A toy dinosaur needs a small left arm that a child can pose. It hangs under the chest and turns through 134° by hand, held only by friction. The line from axle to claw swings from 10° below the chest's plane, claw forward, to 36° below it, claw back.

Measure outward from the body's middle plane. The arm snaps into a spring clip that spans 1.4 to 4.4 mm. The clip closes on a 2.4 mm round with 0.06 mm of squeeze, and its mouth is 2.15 mm wide. The chest is flat, 2.4 mm above the clip's centre. From 7 mm behind that centre the belly slopes down at 42°. Both faces draft 1° from the middle plane outward, so beside the arm they lie 0.15 mm farther off. The right arm's axle starts just beyond the middle plane. The moving jaw has an opening that the arm passes through, and the opening's side wall is 12.6 mm out. The arm should show near that wall, not in the middle. When the jaw opens, it may push a raised arm down.

Dry indoor use, 300,000 a year.

The clip is near the middle and the arm has to show near the jaw's side, so this is a long axle with the arm at its outer end, all one ABS moulding.

The axle is 2.4 mm thick and starts 0.2 mm from the middle plane, clear of its neighbour. Two flanges, 3.8 mm across and 1 mm thick, stand 0.2 mm off each side of the clip and stop the arm sliding sideways. Their 1.9 mm radius passes under the chest, which is 2.4 mm away.

The upper arm is a flat bar 2.2 mm thick. The forearm and claw widen to 3.5 mm and end at 12.3 mm, which leaves 0.3 mm to the jaw's wall; the claw reaches 11 mm from the axle. The outer edge has a 0.5 mm bevel, and a low pad with a round top marks the palm.

The mould parts through the axle's centreline. The arm's flat sides draft 1° away from that plane both ways, the forearm's outer face too: left square up to 2.9 mm above the plane, it would gain at most 0.05 mm and drag in the mould. Two spots need more care. The palm's pad stands 0.15 mm proud. A round one would lie wholly above the parting plane, and the steel below it couldn't lift past; so the pad runs straight down, 2.2 mm wide, across the parting line to the forearm's lower edge. Under that edge only the lower half of the mould reaches the upper arm's sides. Drafted like the rest, they would lean the wrong way there by up to 0.05 mm, so they lean 1° the other way, and the parting line steps up to the edge.

The swing sets the back of the elbow. An elbow 0.8 mm fuller meets the belly after 130°, 4° short, and at 134° it would lie 0.3 mm inside. The elbow's back edge is cut back by that much, and clears chest and belly by 0.27 mm at 134°.

CAD program (CadQuery, mm):

```python
"""Forearm left."""

import math
import cadquery as cq


def polar(length, angle, start=(0, 0)):
    return start[0] + length * math.cos(math.radians(angle)), start[1] + length * math.sin(math.radians(angle))


def bearing(a, b):
    return math.degrees(math.atan2(b[1] - a[1], b[0] - a[0]))


WALL = 1.2
DRAFT = 1
PLAY = 0.2  # running fits, on the diameter and at the ends
LEAD_IN = 0.3
CLIP_Z = (1.4, 4.4)
ROCKER = 12.4
ARM_AXLE_D, ARM_HUB_D, ARM_FLANGE_T, ARM_BEVEL = 2.4, 3.8, 1, 0.5
PALM_AT, PALM_D, PALM_H = (7.4, 1.9), 2.2, 0.15
UPPER_ARM_OUTLINE, UPPER_ARM_Z = [(-2.3, -1.2, 1.4), (0.8, -1.9, 1.2), (5.6, 1.4), (3, 4.9), (-1.3, 1.9, 1.4)], (9.4, 11.6)
FOREARM_OUTLINE, FOREARM_Z = [(2.7, 2.6), (8.4, -1.3), (11.1, -0.6), (11.1, 0.9), (9.5, 1), (8.7, 3.9), (6.4, 5.7), (3, 5)], (8.8, 12.3)  # the elbow's back edge, from (6.4, 5.7) to (3, 5), clears the belly
UNDER_FOREARM = [(2.4, 0), (2.6, 2.7)]  # x and y of the line where the parting steps up to the forearm's lower edge


def inset(points, distance):
    """A polygon's points moved inward, so that each side moves by the distance."""
    area = sum(a[0] * b[1] - a[1] * b[0] for a, b in zip(points, points[1:] + points[:1]))
    moved = []
    for before, at, after in zip(points[-1:] + points[:-1], points, points[1:] + points[:1]):
        turn = (bearing(at, after) - bearing(before, at) + 180) % 360 - 180
        moved.append((*polar(math.copysign(1, area) * distance / math.cos(math.radians(turn / 2)), bearing(before, at) + turn / 2 + 90, at), *at[2:]))
    return moved


def outline(points, z):
    """A closed wire at height z from points (x, y) or (x, y, length of the rounding)."""
    corners = [cq.Vector(p[0], p[1], z) for p in points]
    rounds = [p[2] if len(p) > 2 else 0 for p in points]
    count, sides = len(points), []
    for k in range(count):
        way, first, last = corners[(k + 1) % count] - corners[k], rounds[k], rounds[(k + 1) % count]
        share = 1 / max(way.Length, (first + last) / 0.95)
        sides.append((corners[k] + way * (first * share), corners[k] + way * (1 - last * share)))
    edges = []
    for k in range(count):
        if rounds[k]:
            edges.append(cq.Edge.makeBezier([sides[k - 1][1], corners[k], sides[k][0]]))
        edges.append(cq.Edge.makeLine(*sides[k]))
    return cq.Wire.assembleEdges(edges)


def slab(points, z0, z1, draft=0):
    """An outline drawn from z0 to z1, narrowing by the draft."""
    narrow = inset(points, abs(z1 - z0) * math.tan(math.radians(draft)))
    return cq.Workplane(obj=cq.Solid.makeLoft([outline(points, z0), outline(narrow, z1)], True))


def pillar(d, z0, z1):
    """A round feature of diameter d on the axle, from z0 to z1."""
    return cq.Workplane("XY", origin=(0, 0, z0)).circle(d / 2).extrude(z1 - z0)


def ridged(z0, z1):
    """The width of an arm between two levels, drafted to both sides of the axle."""
    end = 8
    rise = end * math.tan(math.radians(DRAFT))
    return (
        cq.Workplane("YZ", origin=(-ROCKER, 0, 0))
        .polyline([(0, z0), (end, z0 + rise), (end, z1 - rise), (0, z1), (-end, z1 - rise), (-end, z0 + rise)])
        .close()
        .extrude(2 * ROCKER)
    )


def under_forearm(z0, z1):
    """The upper arm's width under the forearm's lower edge. Only the steel below reaches it there, so it widens upward."""
    (x0, y0), (x1, y1) = UNDER_FOREARM
    middle, end = (z0 + z1) / 2, ROCKER / 2
    width = z1 - z0 - 0.01  # its foot lies a hair inside the arm's sides, so that the solids join cleanly
    widening = 2 * math.tan(math.radians(DRAFT))
    return (
        cq.Workplane("XZ", origin=(0, y0, 0))
        .moveTo((x0 + end) / 2, middle)
        .rect(end - x0, width + y0 * widening)
        .workplane(offset=y0 - y1)
        .moveTo((x1 + end) / 2, middle)
        .rect(end - x1, width + y1 * widening)
        .loft(ruled=True)
    )


def palm_pad(inner):
    """The palm's pad. It runs down across the parting plane, and is cut off with the forearm's lower edge."""
    width = PALM_D + 2 * LEAD_IN
    x, y = width / 2, PALM_AT[1] + width / 2
    points = [(PALM_AT[0] + i * x, j * y, width / 2) for i, j in ((-1, -1), (1, -1), (1, 1), (-1, 1))]
    return slab(points, inner + LEAD_IN, inner - LEAD_IN, 45)


def make_forearm_left():
    inner, outer = FOREARM_Z
    upper_arm = slab(UPPER_ARM_OUTLINE, 0, outer).intersect(ridged(*UPPER_ARM_Z).union(under_forearm(*UPPER_ARM_Z)))
    forearm = (
        slab(FOREARM_OUTLINE, 0, outer - ARM_BEVEL)
        .union(slab(FOREARM_OUTLINE, outer - ARM_BEVEL, outer + PLAY / 4, 45))
        .intersect(ridged(inner, outer).union(palm_pad(inner)))
        .intersect(ridged(inner - PALM_H, outer + WALL))  # the last gives the pad's face its draft
    )
    return (
        upper_arm.union(forearm)
        .union(pillar(ARM_AXLE_D, PLAY, UPPER_ARM_Z[0] + WALL))
        .union(pillar(ARM_HUB_D, CLIP_Z[0] - PLAY - ARM_FLANGE_T, CLIP_Z[0] - PLAY))
        .union(pillar(ARM_HUB_D, CLIP_Z[1] + PLAY, CLIP_Z[1] + PLAY + ARM_FLANGE_T))
    )


result = make_forearm_left()
```
